About half of a 120 W processor's heat has to pass from a nickel-plated copper base into air that flows along the base. The base is 80 mm wide and 108 mm long; this fin block is soldered to its middle, over two heat pipes set flush, which run at x = ±8 mm from the centreline over the processor and then bend outward to the front. Spring-loaded screws with 11 mm heads stand at x = ±23.2 mm and need a straight path for a screwdriver, and other fins begin at x = ±16 mm. The server's lid is 25 mm above the base. 2,000 blocks a year.

Surface is what counts in this space, so I use many thin fins: twenty of 0.3 mm aluminium 1050 at 1.6 mm pitch, 108 mm long and 21 mm high. Their sides give about 0.09 m². The block is 32 mm wide, which just fills the room between the neighbouring fins and stays 1.7 mm clear of the screw heads. It ends 4 mm below the lid.

Each fin is a folded strip with a flange at top and bottom that reaches to the next fin. The flanges set the 1.3 mm air gap, close the channels above and below so that air cannot escape upward, and together form a flat sole for soldering. The fins hook into one another as a zipper stack.

Bare aluminium does not take ordinary solder, so the stack is nickel-plated.

CAD program (FreeCAD, mm):

```python
"""Middle fins. x runs with the air, y up from the base and z across it; the base's centreline is at z = 16."""

import FreeCAD as App
import Part
from FreeCAD import Vector

FIN_T, FIN_PITCH, FIN_H = 0.3, 1.6, 21
FINS = {"Middle": (20, 108), "Side": (6, 108), "Long": (9, 64), "Short": (9, 15)}  # fins, length


def make_fins(count, length):
    """A zipper stack along z, closed above and below by its flanges."""
    stack = Part.makeBox(length, FIN_H, count * FIN_PITCH)
    gaps = [
        Part.makeBox(
            length,
            FIN_H - 2 * FIN_T,
            FIN_PITCH - FIN_T,
            Vector(0, FIN_T, k * FIN_PITCH + FIN_T),
        )
        for k in range(count)
    ]
    return stack.cut(gaps)


result = make_fins(*FINS["Middle"])
Part.show(result)
```
